At each end of a wound motor tooth, this piece keeps the wire off the steel and guides it; there are 480,000 a year, they run at up to 130 °C, and the pins, which only those at one end carry, are dip soldered. Heights are from the stack's end and radii from the motor's axis: the tooth is 8 mm wide with its slot from radius 25.1 to 39.5, a 2 mm hole lies at radius 42.5, and 0.25 mm liners stand 2.5 mm out along both flanks. The coil has 1.2 mm wire in layers of 11, 11, 7 and 3 turns, between radius 26 and 39.2, and ends on two 1.2 mm pins at radius 41.1, 5.3 mm to each side, standing from height 2.5; a circuit board rests at 9.5 with a 2.2 mm locating hole at radius 41.1, and nothing may rise above 13.5.

The solder bath decides the material: PPS with 40 % glass stays stiff in that heat and moulds thin walls.

The saddle under the wire is 8 mm wide, no wider than the tooth, so the liners run on along its sides. It is 3.5 mm high with 1 mm corners, and the wire starts to bend only beyond the liner's end.

Two full layers reach 5.9 mm, so the inner guide is 6.5 mm high. The outer wall, 18.6 mm wide and 3.2 mm thick, holds the pins in holes of 1.19 mm with a floor at 2.5 mm. A guide in its middle rises to 9.5 mm and carries the board. A tapered post on it enters the board's hole before the pins do. Below, a tapered peg finds the hole in the steel. Everything draws along one axis.

The model, in FreeCAD:

```python
"""Tooth insulator."""

import math
import FreeCAD as App
import Part
from FreeCAD import Vector

TOOTH_W = 8
SLOT_X = 39.5
PEG_X, PEG_HOLE = 42.5, 2
LINER_LAP = 2.5  # it stands out of the stack at both ends, and laps the insulators
WIRE, COIL_X = 1.2, 39.2  # 1.12 mm copper with its enamel
COIL_LAYERS = (11, 11, 7, 3)  # turns in each layer: 32 a tooth, 128 a phase, 0.67 N m/A
COIL_FROM = COIL_X - WIRE * COIL_LAYERS[0]
SADDLE_R, GUIDE_H = 1, 9.5
SADDLE_H = LINER_LAP + SADDLE_R
WALL_T, WALL_W, WALL_H = 3.2, 18.6, 6  # the insulator's outer wall, which holds the terminal pins
POST_X, POST_PIN = 41.1, 1.8
TERMINAL = (POST_X, 5.3)
TERMINAL_D = 1.2
TERMINAL_GRIP = 0.01

TERMINALS = [(TERMINAL[0], side * TERMINAL[1]) for side in (-1, 1)]


def tapered_block(x, thick, wide, high, taper):
    """A block that stands on z = 0, centred on (x, 0), with its four sides leaning in by taper degrees."""
    inset = high * math.tan(math.radians(taper))
    dx, dy = thick / 2, wide / 2
    block = Part.makeWedge(x - dx, 0, -dy, -dy + inset, x - dx + inset,
                           x + dx, high, dy, dy - inset, x + dx - inset)
    block.rotate(Vector(0, 0, 0), Vector(1, 0, 0), 90)  # a wedge narrows along y
    return block


def make_tooth_insulator():
    """It lies within the tooth's outline, so that both liners run on along its flanks and its outer wall."""
    guide_x, wall_x = COIL_FROM - 0.7, SLOT_X + WALL_T / 2

    # the wire runs over this
    saddle = Part.makeBox(wall_x - guide_x, TOOTH_W, SADDLE_H, Vector(guide_x, -TOOTH_W / 2, 0))
    saddle = saddle.makeFillet(SADDLE_R, [
        e for e in saddle.Edges
        if e.CenterOfMass.z > SADDLE_H - 0.01 and abs(e.CenterOfMass.y) > TOOTH_W / 2 - 0.01
    ])

    # inner guide, outer wall, outer guide under the connection board, foot
    blocks = [
        tapered_block(x, thick, wide, high, 0.6)
        for x, thick, wide, high in (
            (guide_x, 1.4, TOOTH_W - 0.2, SADDLE_H + 3),
            (wall_x, WALL_T, WALL_W, WALL_H),
            (wall_x, WALL_T - 0.2, 6, GUIDE_H),
            (PEG_X, 3, 6, 1.5),
        )
    ]

    # pin that finds the board's hole before the terminals do
    pin = Part.makeCone(POST_PIN / 2 + 0.1, POST_PIN / 2 - 0.3, 3.4, Vector(POST_X, 0, GUIDE_H))

    holes = [
        Part.makeCylinder((TERMINAL_D - TERMINAL_GRIP) / 2, WALL_H - LINER_LAP, Vector(x, y, LINER_LAP))
        for x, y in TERMINALS
    ]

    # peg into the laminations
    peg = Part.makeCone(PEG_HOLE / 2 - 0.08, PEG_HOLE / 2 - 0.15, 2, Vector(PEG_X, 0, 0), Vector(0, 0, -1))

    insulator = saddle.multiFuse(blocks + [pin, peg]).removeSplitter()
    return insulator.cut(holes)


result = make_tooth_insulator()
Part.show(result)
```
